The propeller rotor of a deep-sea thruster turns round a fixed journal, with seawater as the only lubricant. This is its front bearing, and it turns with the rotor. The datum is the rotor's front face.
- Seat in the rotor: 40 mm bore, 7 mm deep. Behind it is an annular water gallery, 38 mm across and 1 mm long.
- Journal: hard-chromed steel, 35.8 mm before plating, from 1 mm ahead of the datum to 6.5 mm behind it.
- Speed is 2,000 r/min both ways. The rotor weighs about 0.6 kg and a rear bearing shares it.
- Water must pass through the bearing to the gallery and carry sand out.
- The rotor is pushed over the journal front face first, by hand, and may be tilted.
- It must be replaceable at a service bench. 350 a year.

Load is only a few newtons, so the choice turns on water, sand and swelling. Graphite-filled marine phenolic laminate runs wet on chrome and swells little. It comes as tube, which suits turning a ring with a 2 mm wall.

The bore is 36 mm, 0.2 mm over the bare journal. Plating, the press fit and soaking all eat into that play, so I don't start tighter. The outside is 40.06 mm for a light press in the seat, and the length fills the seat's 7 mm.

Three water ways are milled along the bore with a 3 mm round form, 0.4 mm deep. They run from end to end, so water reaches the gallery and grit has a way out in both directions of turning. The front of the bore has a 0.6 mm chamfer to catch the journal when the rotor is offered askew. The other edges have 0.3 mm.

The part in CadQuery (millimetres):

```python
"""Front bush."""

import cadquery as cq

LEAD_IN = 0.3
FRONT_BUSH = (36, 40, 7)
BUSH_PRESS = 0.06
FRONT_MOUTH = 0.6
BUSH_GROOVES = 3
BUSH_GROOVE_D = 3
FRONT_GROOVE_DEPTH = 0.4


def water_ways(bore, depth, length):
    return (
        cq.Workplane("XY")
        .polarArray((bore - BUSH_GROOVE_D) / 2 + depth, 0, 360, BUSH_GROOVES)
        .circle(BUSH_GROOVE_D / 2)
        .extrude(length)
    )


bore, seat_d, length = FRONT_BUSH
outside = seat_d + BUSH_PRESS
bush = (
    cq.Workplane("XY")
    .circle(outside / 2)
    .circle(bore / 2)
    .extrude(length)
    .faces("<Z").edges(cq.selectors.RadiusNthSelector(0)).chamfer(FRONT_MOUTH)
    .faces("<Z").edges(cq.selectors.RadiusNthSelector(-1)).chamfer(LEAD_IN)
    .faces(">Z").edges().chamfer(LEAD_IN)
    .cut(water_ways(bore, FRONT_GROOVE_DEPTH, length))
)

result = bush
```
